Eight silicone suction tubes, 2.3 mm outside and empty at first, must sink together to the floor of a reagent bottle 225 mm deep and stay there with their ends open. The part that takes them down has to pass a 30 mm neck, hold the tubes without tools, touch reagent without any metal, and bear water, ethanol and an autoclave at 121 °C. Each empty tube floats up with 0.9 mg for every millimetre under water; 1,000 of these parts are wanted a year.

Eight tubes at full depth lift with 8 x 0.9 x 225 = 1.6 g, so the part must weigh more than that under water. Metal is excluded and polypropylene floats. PEEK has a density of 1.31 and bears the autoclave, so I turn the weight from PEEK bar.

A cylinder of 22 x 22 mm passes the neck with room. Less its holes and cone it has 6.8 cm³, which gives 6.8 x 0.31 = 2.1 g under water.

Eight through holes stand on a circle of 14 mm. They are 2.1 mm wide, 0.2 mm less than the tubes, which are pushed in and hold by their own squeeze. Countersinks of 3.2 mm help them start.

The lower end is a 45° cone, 6 mm high, down to a flat of 10 mm. The holes come out on the cone, about 2 mm above the bottle's floor, so the inlets cannot suck themselves shut.

The model, in build123d:

```python
"""Inlet weight."""

from math import cos, pi, sin
from build123d import *

UP = (0, 0, 1)
DOWN = (0, 0, -1)
FRONT = (1, 0, 0)
TUBE_D = 2.3
WEIGHT_D, WEIGHT_H, WEIGHT_HOLES, WEIGHT_CONE, WEIGHT_SINK = 22, 22, 7, 6, 3.2  # it sinks the eight empty tubes 290 deep


def at(way, points):
    """Places whose z axis points that way."""
    return [Plane(p, x_dir=UP if way[2] == 0 else FRONT, z_dir=way).location for p in points]


def level(points, z):
    return [(x, y, z) for x, y in points]


def rod(d, z, d_end=None, mode=Mode.ADD):
    """A cylinder or cone from z[0] to z[1] at the open locations."""
    with Locations(at(UP if z[1] > z[0] else DOWN, [(0, 0, z[0])])):
        if d_end:
            Cone(d / 2, d_end / 2, abs(z[1] - z[0]), align=(Align.CENTER, Align.CENTER, Align.MIN), mode=mode)
        else:
            Cylinder(d / 2, abs(z[1] - z[0]), align=(Align.CENTER, Align.CENTER, Align.MIN), mode=mode)


WEIGHT_SPOTS = [(WEIGHT_HOLES * cos(k * pi / 4), WEIGHT_HOLES * sin(k * pi / 4)) for k in range(8)]

with BuildPart() as weight:
    rod(WEIGHT_D, (0, WEIGHT_H))
    chamfer(weight.edges().sort_by(Axis.Z)[-1], 0.5)
    chamfer(weight.edges().sort_by(Axis.Z)[0], WEIGHT_CONE)  # keeps the inlets open on a bottle's floor
    with Locations(level(WEIGHT_SPOTS, WEIGHT_H)):
        CounterSinkHole(TUBE_D / 2 - 0.1, WEIGHT_SINK / 2, WEIGHT_H, 90)

result = weight.part
```
